The control console of a stepping trainer is a sheet-metal box: a hollow upright on the front of the right housing, and a sloping head that carries screen and stop button. I need its outer wall. Datum: the outer corner where the head's underside meets the upright's front.

- The housing's front lies 59 mm behind the datum, and the upright's foot 158 mm below it at the housing. From there the foot rises forward, parallel to the head.
- The head rises forward at 26 degrees. It is 150 mm long, 48 deep and 220 wide, measured inboard.
- The upright is 50 mm wide. Another sheet closes the inboard side of the upright and of the head's first 45 mm, then turns across the head's back to its far side.
- Top and front sheets are welded inside your wall, and a loose bottom plate closes the head.

People lean on the head's tip with up to 200 N. It stands where children and staff pass, and 300 are made a year.

The tip is what people walk into, so I want no welded corner there. One strip of 1.5 mm DC01 runs up the outer side, round the nose and back along the far side, and stops 45 mm from the crook, where the inner sheet meets it. Both nose corners are rolled to 24 mm outside. At 300 a year rolling suits this, and a drawing die does not.

The same blank includes the side of the upright, down to its foot, so no seam crosses the crook where the head's load turns downward. The profile is cut with a 45 mm radius at the shoulder and 35 under the chin, which lets the top and front sheets roll round instead of folding sharply.

With 200 N at the tip, 150 mm out, this side alone would see 30,000 / 576 = 52 MPa, and the inner wall shares it if the push is in line with the upright. The tip's far end is the worse place: it lies some 170 mm inboard of the upright's middle, so 200 N there also twists the crook by 34 N·m. The two walls, 48.5 mm apart, take that as 700 N, one up and one down, over the head's first 45 mm. Counting nothing but these walls, the inner one then sees up to (15,000 + 700 × 45) / 576 = 81 MPa, still well under the 140 MPa at which DC01 may yield. The box is powder-coated after welding.

CAD program (CadQuery, mm):

```python
"""Console wall. Origin on the datum, but tilted with the head: x (u) runs forward along its slope, y inboard, and z (w) up, square to its underside.
CROOK, HOUSING_X and CONSOLE_FOOT are places in the machine's own side view, where the upright is plumb; CROOK is the datum."""

from math import cos, radians, sin
import cadquery as cq

HOUSING_L = 244
HOUSING_X = HOUSING_L / 2
CONSOLE_T = 1.5
CONSOLE_SLOPE = 26
CROOK = (181, 725)
CONSOLE_H, CONSOLE_L, CONSOLE_FOOT, SHOULDER_R, CHIN_R, NOSE_R = 48, 150, 567, 45, 35, 24
HEAD_W = 220
HEAD_U = 45


def on_console(x, z):
    """u and w of a place in the side view."""
    dx, dz, slope = x - CROOK[0], z - CROOK[1], radians(CONSOLE_SLOPE)
    return dx * cos(slope) + dz * sin(slope), dz * cos(slope) - dx * sin(slope)


def console_edge(x, w):
    """Where the upright line at x crosses the sloping line at w."""
    return (x - CROOK[0] + w * sin(radians(CONSOLE_SLOPE))) / cos(radians(CONSOLE_SLOPE)), w


FOOT_W = on_console(HOUSING_X, CONSOLE_FOOT)[1]


def console_side():
    shoulder = console_edge(HOUSING_X, CONSOLE_H)
    chin = console_edge(CROOK[0], FOOT_W)
    return (
        cq.Workplane("XZ")
        .polyline([(0, 0), (CONSOLE_L + 1, 0), (CONSOLE_L + 1, CONSOLE_H), shoulder, console_edge(HOUSING_X, FOOT_W), chin])
        .close()
        .extrude(-HEAD_W)
        .edges(cq.selectors.NearestToPointSelector((shoulder[0], HEAD_W / 2, shoulder[1])))
        .fillet(SHOULDER_R)
        .edges(cq.selectors.NearestToPointSelector((chin[0], HEAD_W / 2, chin[1])))
        .fillet(CHIN_R)
    )


def make_console_wall():
    radius = NOSE_R - CONSOLE_T
    sheet = (
        cq.Workplane("XY")
        .moveTo(-200, 0)
        .lineTo(CONSOLE_L - NOSE_R, 0)
        .tangentArcPoint((NOSE_R, NOSE_R))
        .lineTo(CONSOLE_L, HEAD_W - NOSE_R)
        .tangentArcPoint((-NOSE_R, NOSE_R))
        .lineTo(HEAD_U, HEAD_W)
        .lineTo(HEAD_U, HEAD_W - CONSOLE_T)
        .lineTo(CONSOLE_L - NOSE_R, HEAD_W - CONSOLE_T)
        .tangentArcPoint((radius, -radius))
        .lineTo(CONSOLE_L - CONSOLE_T, NOSE_R)
        .tangentArcPoint((-radius, -radius))
        .lineTo(-200, CONSOLE_T)
        .close()
        .extrude(200, both=True)
    )
    return sheet.intersect(console_side())


result = make_console_wall()
```
